Please design the reaction frame of a cable clamp for 400 A AC. It closes round a copper tongue and the conductor, and takes the thrust of the clamping screw.

Datum: centre of the tongue's back face, z toward the screw.
- Tongue: 24 wide, 4.76 thick, passing through.
- Conductor: 11 to 23 mm across, lying on the tongue.
- Pressure pad: 24 wide, 22 long, 4.7 thick, sliding along z.
- Screw: M14 x 2 on the z axis, 25 Nm, about 9 kN. It drives the pad until 3 mm is left above the tongue, and is 30 long from the pad.
- The screw's hollow pip is flared in the pad after both are in place, by a punch from behind.
- Housing well: 36.6 x 27.6, which takes the key's torque.

Three per switch, 60,000 a year. Mass counts.

A steel ring round an alternating 400 A would heat up, so the frame is 6061-T6 aluminium, tinned. It has one section all along, so it is sawn in 27 mm lengths from an extruded profile, then drilled and tapped.

The window is 24.8 wide: tongue and pad slide, and strands cannot escape beside them. Its height of 32.96 is tongue, pad and a 23.5 gap for the largest conductor.

The outside is 36 wide, which fits the well and leaves 5.6 mm sides. The front bar is 13 thick. Taken as simply supported, it sees 9000 x 24.8 / 4 = 55.8 Nm; beside the thread its modulus is (27 - 14) x 13² / 6 = 366 mm³, so 152 MPa, below this alloy's yield. With the pad fully down, 9.5 mm of the screw is still in the thread.

The back is 10 thick, with a 9 mm hole for the punch. It bears the same 9 kN: taken the same way, its modulus beside the hole is (27 - 9) x 10² / 6 = 300 mm³, so 186 MPa, where extruded 6061-T6 is only sure to hold 240. A back 8 thick would save 5 g, but has 192 mm³ and would see 291 MPa. The tongue takes a share of this, but a small conductor presses near the middle, so I don't count on it. I ask the housing's designer to move the floor of the well back by 2 mm, to 10 mm behind the tongue's back face.

The model, in CadQuery:

```python
"""Terminal frame. For 95 to 300 mm2; aluminium, so that no steel ring lies round the phase"""

import cadquery as cq

RIM = 93
CU_T = 4.76
TONGUE_W = 24
FRAME_L = 27
FRAME_W = 36
FRAME_BACK = 10
FRAME_TOP = 13
CABLE_MAX = 23.5
PAD_T = 4.7
STUD_D = 14
PUNCH_HOLE = 9


def frame_body():
    """The section in (x, z), from the tongue's back, carried along y."""
    room = CU_T + CABLE_MAX + PAD_T
    opening = (
        cq.Workplane("XY")
        .box(TONGUE_W + 0.8, FRAME_L, room, centered=(True, True, False))
        .edges("|Y")
        .fillet(0.4)
    )
    return (
        cq.Workplane("XY", origin=(0, 0, -FRAME_BACK))
        .box(FRAME_W, FRAME_L, FRAME_BACK + room + FRAME_TOP, centered=(True, True, False))
        .edges("|Y")
        .fillet(4)
        .cut(opening)
    )


stud_hole = cq.Workplane("XY", origin=(0, 0, CU_T)).circle(STUD_D / 2).extrude(RIM - CU_T)
# lets the riveting punch reach the screw's pip
punch_hole = cq.Workplane("XY", origin=(0, 0, -FRAME_BACK)).circle(PUNCH_HOLE / 2).extrude(FRAME_BACK)

frame = frame_body().cut(stud_hole).cut(punch_hole)

result = frame
```
